Under the tip of a robot's forearm, this housing holds the two bearings in which the tool's spindle turns. Measured from the forearm's underside, which has a Ø67 hole through a 12 mm floor, the angular contact bearings, 40 x 62 x 12 mm, lie from 27 to 15 mm below and from 7 mm below to 5 mm above; Ø60 flanges turn beneath them down to 47 mm, their four M5 screw heads down to 52 mm, and must be covered, and two Ø16 guide rods stand 68.8 mm from the axis. A belt pulls sideways with 1500 N, 27 mm above the underside, and a swung 25 kg load with 660 N, 255 to 675 mm below it; indoor use, 100 a year.

Bearings, hole and flanges share one axis, so the housing is a turned part, in 6061, painted outside.

A Ø67 spigot, 5 mm high, centres it in the forearm's floor. Both bearing seats are bored 0.02 mm under Ø62, for a light press. Between them stays a land 8 mm thick with a Ø57 bore. The outer rings bear on its two faces, so the land fixes their distance.

Below the lower bearing the same bore runs on to 52 mm. It clears the turning Ø60 flanges by 1 mm all round and hides them all round, 5 mm past their end, where it is flush with the screw heads. From beneath they are not covered: the mouth stays open, 11 mm wide, round the Ø40 nut that hangs from the flanges, and a finger can touch the turning heads. So a cap must be added: a cup that slips up over the nut and on to the Ø71 nose, held there by three M4 set screws in its own rim. Its floor lies 2 mm under the screw heads, and its Ø42 hole clears the nut by 1 mm all round. Until it is on, keep hands away unless the robot's power is locked off.

The upper 24 mm are Ø86, wide enough for eight M4 threads at Ø76. The screws come from inside the forearm, so none show. Further down there are no screws, and the nose shrinks to Ø71. At 43 mm radius the body stays nearly 18 mm clear of the guide rods.

CAD program (build123d, mm):

```python
"""Quill collar. The housing of the spindle's two bearings; the origin is at the forearm's underside."""

from math import cos, radians, sin
from typing import NamedTuple
from build123d import *

FOREARM_Z = 416
PITCH = {3: 0.5, 4: 0.7, 5: 0.8, 6: 1, 8: 1.25, 10: 1.5, 12: 1, 36: 1.5, 40: 1.5}
PILOT_PLAY = 0.04
BEARING_PRESS = 0.02
LEAD_IN = 0.5
DOWN = (0, 0, -1)
COLLAR_D, COLLAR_STEP, COLLAR_NOSE_D, COLLAR_H = 86, 24, 71, 52
COLLAR_SPIGOT, COLLAR_SPIGOT_H, COLLAR_CIRCLE, COLLAR_LAND = 67, 5, 76, 57
SPINDLE_BEARING, SPINDLE_BEARING_Z = (40, 62, 12), (389, 409)  # 7908, back to back


def ring(circle, count, z=0, start=0, x=0):
    return [(x + circle / 2 * cos(radians(start + 360 * k / count)), circle / 2 * sin(radians(start + 360 * k / count)), z) for k in range(count)]


def outline(points):
    """A sketch through (u, v) or (u, v, radius) corners."""
    with BuildSketch() as sketch:
        Polygon(*[p[:2] for p in points], align=None)
        for u, v, *radius in points:
            if radius and radius[0]:
                fillet(sketch.vertices().sort_by_distance((u, v, 0))[0], radius[0])
    return sketch.sketch


def turned(profile, mode=Mode.ADD):
    revolve(Plane.XZ * outline(profile), Axis.Z, mode=mode)


def broken(profile):
    """A turned profile; a corner written (r, z, c) is chamfered by c."""
    out = []
    for before, p, after in zip(profile[-1:] + profile[:-1], profile, profile[1:] + profile[:1]):
        if len(p) == 2:
            out.append(p)
            continue
        for other in (before, after):
            step = (Vector(other[:2]) - Vector(p[:2])).normalized() * p[2]
            out.append((p[0] + step.X, p[1] + step.Y))
    return out


class Holes(NamedTuple):
    """Like holes: their mouths, the way that the drill goes, and their sizes."""
    spots: list
    way: tuple
    d: float
    depth: float
    thread: bool = False
    through: bool = True
    counterbore: tuple = ()
    countersink: float = 0
    flat: bool = False
    ream: bool = False

    @property
    def core(self):
        return round(self.d - (PITCH[self.d] if self.thread else 0.2), 1) if self.thread or self.ream else self.d

    @property
    def drilled(self):
        return self.depth + (0 if self.through else 1.6 * PITCH[self.d] if self.thread else 0.6 * self.ream)

    @property
    def mouths(self):
        return [Plane(spot, z_dir=-Vector(self.way)).location for spot in self.spots]

    @property
    def seats(self):
        """Where the heads of the screws bear."""
        return [mouth * Pos(0, 0, -self.counterbore[1] if self.counterbore else 0) for mouth in self.mouths]


def tapped(size, spots, way, depth, through=False, flat=False):
    return Holes(spots, way, size, depth, True, through, flat=flat)


def drill(*sets):
    top = (Align.CENTER, Align.CENTER, Align.MAX)
    for holes in sets:
        with Locations(*holes.mouths):
            Cylinder(holes.d / 2, holes.depth, align=top, mode=Mode.SUBTRACT)
            if holes.drilled > holes.depth:
                Cylinder(holes.core / 2, holes.drilled, align=top, mode=Mode.SUBTRACT)
            if holes.counterbore:
                Cylinder(holes.counterbore[0] / 2, holes.counterbore[1], align=top, mode=Mode.SUBTRACT)
            if holes.countersink:
                Cone(0, holes.countersink / 2, holes.countersink / 2, align=top, mode=Mode.SUBTRACT)


def turned_piece(profile, *holes):
    with BuildPart() as part:
        turned(broken(profile))
        drill(*holes)
    return part.part


def pilot(d):
    """The radius of a spigot for a bore of this diameter."""
    return (d - PILOT_PLAY) / 2


C = LEAD_IN
BEARING_BORE, BEARING_D, BEARING_W = SPINDLE_BEARING
COLLAR_SEATS = (SPINDLE_BEARING_Z[0] + BEARING_W - FOREARM_Z, SPINDLE_BEARING_Z[1] - FOREARM_Z)
COLLAR_BORE = BEARING_D - BEARING_PRESS
COLLAR_PROFILE = [(COLLAR_BORE / 2, -COLLAR_H, C), (COLLAR_NOSE_D / 2, -COLLAR_H, 1), (COLLAR_NOSE_D / 2, -COLLAR_STEP), (COLLAR_D / 2, -COLLAR_STEP, C), (COLLAR_D / 2, 0, C), (pilot(COLLAR_SPIGOT), 0), (pilot(COLLAR_SPIGOT), COLLAR_SPIGOT_H, C),
                  (COLLAR_BORE / 2, COLLAR_SPIGOT_H, C), (COLLAR_BORE / 2, COLLAR_SEATS[1]), (COLLAR_LAND / 2, COLLAR_SEATS[1]), (COLLAR_LAND / 2, COLLAR_SEATS[0]), (COLLAR_BORE / 2, COLLAR_SEATS[0])]
COLLAR_HOLES = tapped(4, ring(COLLAR_CIRCLE, 8, 0, 22.5), DOWN, 10)

result = turned_piece(COLLAR_PROFILE, COLLAR_HOLES)
```
